A cap finishes each end of a stacking tube rack, carries a flat 50 x 6 mm label and keeps the end of a plate down. With x from the rack's middle and z from the bench, it rests on two frame corners at z = 34.5 (x 129.2 to 139, y ±45.7 to ±57.5), each with a pocket from x = 131, 8 mm wide about y = ±51.5 and 13 mm deep, its length narrowing from 5.5 mm to 2; between them the frame's top is at 36.5, or 33.5 in a channel under the cap, with windows there 6.5 mm wide and 2.5 mm long in x for fastening, outer edges at (128.25, ±38) and (122.85, 0), through to an underside at 31.4. The plate's top is at 36.7 and its end has a radius of 160.25 about x = 278; a rack above comes down to 39.3 within 159.2 mm of that centre, and to 38.7 beyond. It must resist a 30 N pull, 60 °C baths and ethanol, and 40,000 are needed a year.

Snapping into the frame's windows takes a springy plastic that bears hot water, so the cap is injection moulded in acetal. A bowed strip, 12.3 mm wide and 2 mm thick, tops out at z = 39, 0.3 mm under the rack above. Its sunk panel is 8.7 mm wide, enough for the straight label despite the bow.

A tongue laps 1.25 mm over the plate's end. It is only 1.5 mm thick, because the rack above comes lower there.

Two end blocks rest on the frame's corners and are cored from below. Two pegs guide the cap into the pockets. Three hooks catch 0.55 mm under the frame; bending in, each strains about 1.5 x 1.05 x 0.55 / 5.9² = 2.5% at its root, which acetal bears for a single assembly. All the barbs face one way, so one slide in the tool forms them.

The part in CadQuery (millimetres):

```python
"""Handle cap. Its origin is at x = 119, z = 37 in the rack, on the strip's underside."""

from math import radians, tan
import cadquery as cq

WIDTH, HEIGHT = 115, 39
BOW_X = 278  # centre of the arcs of plate ends and caps
PLAY = 0.25
ROOT_R = 0.5
EDGE_R = 0.5
DRAFT, SLIDE_DRAFT, SHUT_OFF = 1, 0.6, 3
SLIDE_LEAN = tan(radians(SLIDE_DRAFT))
RAIL_Z = 31.3
SHOULDER_Z = 34.5
SHOULDER_X = 139
CORNER_R = 1
POST_X = 129.2
HANDLE_Y = 45.7
LIP = (4.5, 51.5, 162.5, 0.5)
POCKET_X, POCKET_Y, POCKET_L, POCKET_W = 131, 51.5, 6, 8
CAP_BARB = 0.8
SNAP_PLAY = 0.25
HOOK_T = 0.85
HOOK_W = 6
HOOK_LAND = 0.4
HOOK_NOSE = 1.8
HOOK_TIP_R = 0.3
CAP_HOOKS = ((128, -38), (122.6, 0), (128, 38))  # x and y in the rack, at the frame's windows
CAP_IN_R, CAP_OUT_R, CAP_SLOPE = 159, 146.7, 12
CAP_X, CAP_Z = BOW_X - CAP_IN_R, 37
BLOCK_H = CAP_Z - SHOULDER_Z
BLOCK_FLARE = BLOCK_H * tan(radians(CAP_SLOPE))
PANEL_MARGIN, PANEL_Y, PANEL_H = 1.8, 46.5, 0.3
TONGUE_R, TONGUE_W, TONGUE_H = 161.5, 28, 1.5
PEG_T, PEG_W, PEG_L, PEG_PLAY = 1.2, 3.5, 6.7, 0.05
CAP_HOOK_L = CAP_Z - RAIL_Z - (CAP_HOOKS[1][0] + LIP[2] - BOW_X) * SLIDE_LEAN + SNAP_PLAY


def bow(inner, outer, half, x=0):
    """A strip between two arcs about the bow's centre, measured from x."""
    return (
        cq.Sketch()
        .push([(BOW_X - x, 0)])
        .circle(inner)
        .circle(outer, mode="s")
        .reset()
        .push([(BOW_X / 2 - x, 0)])
        .rect(BOW_X, 2 * half, mode="i")
        .reset()
    )


def hook(length, barb):
    """Snap arm that hangs from z = 0, with its barb toward +x."""
    tip = -length - HOOK_NOSE
    root_y = HOOK_W / 2
    tip_y = root_y + tip * tan(radians(DRAFT))
    sides = (
        cq.Workplane("YZ")
        .polyline([(-root_y, 0), (root_y, 0), (tip_y, tip), (-tip_y, tip)])
        .close()
        .extrude(HOOK_W, both=True)
    )
    return (
        cq.Workplane("XZ")
        .polyline([(0, 0), (-HOOK_T - 0.2, 0), (-HOOK_T, tip), (-0.2, tip),
                   (barb, -length - HOOK_LAND), (barb, -length), (0, -length)])
        .close()
        .extrude(HOOK_W, both=True)
        .faces("<Z").edges("|Y").fillet(HOOK_TIP_R)
        .intersect(sides)
    )


def roots(part, z=0):
    """Edges where the hooks leave the largest face at z."""
    level = part.faces("|Z").filter(lambda f: abs(f.Center().z - z) < 0.1)
    face = max(level.vals(), key=lambda f: f.Area())
    return [edge for root in face.innerWires() if len(root.Edges()) > 1 for edge in root.Edges()]


def end_blocks():
    """The cap's blocks over the frame's corners."""
    top, bottom = PLAY - 0.15, PLAY
    return (
        cq.Workplane()
        .moveTo(POST_X + top - CAP_X, HANDLE_Y + top)
        .rect(SHOULDER_X - BLOCK_FLARE - POST_X - top,
              WIDTH / 2 - BLOCK_FLARE - HANDLE_Y - top, centered=False)
        .workplane(offset=-BLOCK_H)
        .moveTo(POST_X + bottom - CAP_X, HANDLE_Y + bottom)
        .rect(SHOULDER_X - POST_X - bottom, WIDTH / 2 - HANDLE_Y - bottom, centered=False)
        .loft()
        .mirror("XZ", union=True)
    )


def block_hollows():
    # Coring of the cap's end blocks
    length = POCKET_L - PLAY
    return (
        cq.Workplane(origin=(POCKET_X + PLAY - CAP_X + length / 2, 0, -BLOCK_H))
        .rarray(1, 2 * POCKET_Y, 1, 2)
        .rect(length, POCKET_W)
        .extrude(BLOCK_H, taper=SHUT_OFF)
    )


thick = HEIGHT - CAP_Z

# Bowed strip on two end blocks
strip = (
    bow(CAP_IN_R, CAP_OUT_R, WIDTH / 2 - BLOCK_FLARE, CAP_X)
    .rect(2 * (SHOULDER_X - CAP_X - BLOCK_FLARE), WIDTH, mode="i")
    .reset()
    .vertices("<X")
    .fillet(CORNER_R + EDGE_R)
    .reset()
)
cap = (
    cq.Workplane()
    .placeSketch(strip)
    .extrude(thick, taper=CAP_SLOPE)
    .union(end_blocks())
)
cap = (
    cap.edges()
    .filter(lambda e: e.Center().x > SHOULDER_X - CAP_X - 1 and abs(e.Center().y) > WIDTH / 2 - 1)
    .fillet(CORNER_R)
)
cap = cap.edges(">Z").fillet(EDGE_R)

# Sunk panel for a label
panel = (
    cq.Workplane(origin=(0, 0, thick))
    .placeSketch(bow(CAP_IN_R - PANEL_MARGIN, CAP_OUT_R + PANEL_MARGIN, PANEL_Y, CAP_X))
    .extrude(-PANEL_H, taper=CAP_SLOPE)
)
cap = cap.cut(panel)

# Tongue that lies over the hole plate
tongue = (
    cq.Workplane()
    .placeSketch(bow(TONGUE_R, CAP_IN_R - 1, TONGUE_W / 2, CAP_X))
    .extrude(TONGUE_H, taper=SHUT_OFF)
)
cap = cap.union(tongue)

# Pegs that guide it into the corners' pockets, and hooks that catch under the frame
pegs = (
    cq.Workplane(origin=(POCKET_X - CAP_X + PEG_PLAY + PEG_W / 2, 0, 0))
    .rarray(1, 2 * POCKET_Y, 1, 2)
    .rect(PEG_W, PEG_T)
    .extrude(-PEG_L, taper=DRAFT)
)
cap = cap.cut(block_hollows()).union(pegs)
for x, y in CAP_HOOKS:
    cap = cap.union(hook(CAP_HOOK_L, CAP_BARB).translate((x - CAP_X, y, 0)))
cap = cap.newObject(roots(cap)).fillet(ROOT_R)

result = cap
```
